Each ear of a toy dog is a round disc outside the cheek, with a speaker or a microphone in it. This part sits inside the head, keeps the disc on and presses the sound part home. Depths are from the cheek's outside, at the ear's centre.

- The disc has two 4.7 mm posts, 35.2 mm apart fore and aft, ending at depth 2.4 mm. They are cored for 2.2 mm tapping screws.
- The cheek's opening reaches 20.2 mm from the centre fore and aft. Its inner face there is at depth 2.3 mm.
- The sound part's back is at depth 1.5 mm. A foam ring, 8 mm outside, 4.4 mm inside and 1 mm thick, must be squeezed to 0.7 mm against it.
- Microphone leads leave through the centre; speaker leads leave 9 mm below it.
- A child may pull the disc with 30 N.
- Yearly need: 200,000.

A straight bar does both jobs. It is moulded ABS, 45.2 mm long, 8 mm wide and 1.5 mm thick, with round ends.

Its length comes from the cheek's opening: each end reaches 2.4 mm past the edge and catches behind the wall. The posts set the depth, so tightening the screws doesn't squeeze the cheek. At a 30 N pull each end carries 15 N about 3.8 mm beyond its screw, or 57 N mm. At the centre hole only 3.6 mm of width remains, so the stress can reach 57/(3.6 × 1.5²/6) = 42 MPa. That is near the limit of ABS, so the pull must be tested.

The bar's face lies at 2.4 mm, but the foam needs its support at 1.5 + 0.7 = 2.2 mm. A round pad 0.2 mm high makes up the difference. A 4.4 mm hole through it lets the microphone's leads out. The bar ends 4 mm below the centre line, well clear of the speaker's leads. The screw holes are 2.4 mm.

CAD program (FreeCAD, mm):

```python
"""Ear clamp. Holds a disc to the cheek, and the speaker or microphone in the disc."""

import math
import FreeCAD as App
import Part
from FreeCAD import Vector

Z = Vector(0, 0, 1)
CLEAR = 2.4
SPEAKER_H = 5
SPEAKER_Z = 3.5
CLAMP_SPAN, CLAMP_Z, CLAMP_T = 35.2, -2.4, 1.5
FOAM_GAP = 0.7


def post(at, way, d, length, draft=0):
    """A round post of diameter d at its start; with draft it grows on the way, with negative draft it narrows."""
    grow = length * math.tan(math.radians(draft))
    if draft:
        return Part.makeCone(d / 2, d / 2 + grow, length, Vector(*at), way)
    return Part.makeCylinder(d / 2, length, Vector(*at), way)


def slot(length, width, z):
    """A flat slot face, length overall, centred on the Z axis at height z."""
    r = width / 2
    x = length / 2 - r
    return Part.Face(Part.Wire([
        Part.LineSegment(Vector(-x, -r, z), Vector(x, -r, z)).toShape(),
        Part.Arc(Vector(x, -r, z), Vector(x + r, 0, z), Vector(x, r, z)).toShape(),
        Part.LineSegment(Vector(x, r, z), Vector(-x, r, z)).toShape(),
        Part.Arc(Vector(-x, r, z), Vector(-x - r, 0, z), Vector(-x, -r, z)).toShape(),
    ]))


clamp = slot(CLAMP_SPAN + 10, 8, CLAMP_Z - CLAMP_T).extrude(Z * CLAMP_T)
clamp = clamp.fuse(post((0, 0, CLAMP_Z), Z, 7.6, SPEAKER_Z - SPEAKER_H - FOAM_GAP - CLAMP_Z, -2)).removeSplitter()
clamp = clamp.cut(Part.makeCylinder(2.2, 10, Vector(0, 0, -5)))
for x in (-CLAMP_SPAN / 2, CLAMP_SPAN / 2):
    clamp = clamp.cut(Part.makeCylinder(CLEAR / 2, 10, Vector(x, 0, -5)))

result = clamp
Part.show(result)
```
